Each of four arms on a folding drone needs a hollow member between body joint and motor mount; that makes 20,000 a year, at low cost. Measure from its inner end.

Both neighbours are bonded over it in 14.2 mm bores. The body joint covers the first 35.5 mm, and the motor mount covers from 142 mm to its shoulder at 165 mm. Nylon bushes or sleeves, up to 5.1 mm across, pass vertically through the centreline at 7, 29 and 153 mm.

Two 2.6 mm power leads and one 1.5 mm signal lead run the full length, beside those bushes. The neighbours' cable throats are 12 mm.

The motor's axis is at 242 mm. It lifts with 8 N at full thrust and may be knocked sideways with 50 N.

A plain tube does all of this: 14 mm outside for the bonded bores, 12 mm inside to run level with the cable throats, and 165 mm long. Beside a 5.1 mm bush the bore leaves about 3.4 mm on each side, enough for a 2.6 mm lead.

I choose phenolic laminate tube for its price, sawn to length and cross-drilled in a jig. The three 5.2 mm holes all fall inside the bonded lengths, so the free span between the joints has none.

The worst section is at the body joint's edge. There 50 N x 206.5 mm is 10.3 N m; on 124 mm³ that makes 83 MPa, against roughly 100 MPa for the material. Full thrust makes only 13 MPa. Flight is easy, but the knock needs a test, and a stronger laminate could replace this one at the same size.

The model, in FreeCAD:

```python
"""Arm tube."""

import FreeCAD as App
import Part
from FreeCAD import Vector

PIVOT_R, LOCK_ARM = 62, 22  # from the drone's centre to the middle hole; from there back to the inner hole
LOCK_R = PIVOT_R - LOCK_ARM
TUBE_D, TUBE_WALL, TUBE_FROM, TUBE_L = 14, 1, 33, 165
TUBE_HOLE = 5.2
CROSS_BOLT_R = 186
TUBE_HOLES = [r - TUBE_FROM for r in (LOCK_R, PIVOT_R, CROSS_BOLT_R)]
d = TUBE_D
wall = TUBE_WALL
length = TUBE_L
holes = TUBE_HOLES
hole_d = TUBE_HOLE

tube = Part.makeCylinder(d / 2, length, Vector(0, 0, 0), Vector(1, 0, 0))
tube = tube.cut(Part.makeCylinder(d / 2 - wall, length, Vector(0, 0, 0), Vector(1, 0, 0)))
for x in holes:
    tube = tube.cut(Part.makeCylinder(hole_d / 2, 2 * d, Vector(x, 0, -d)))

result = tube
Part.show(result)
```
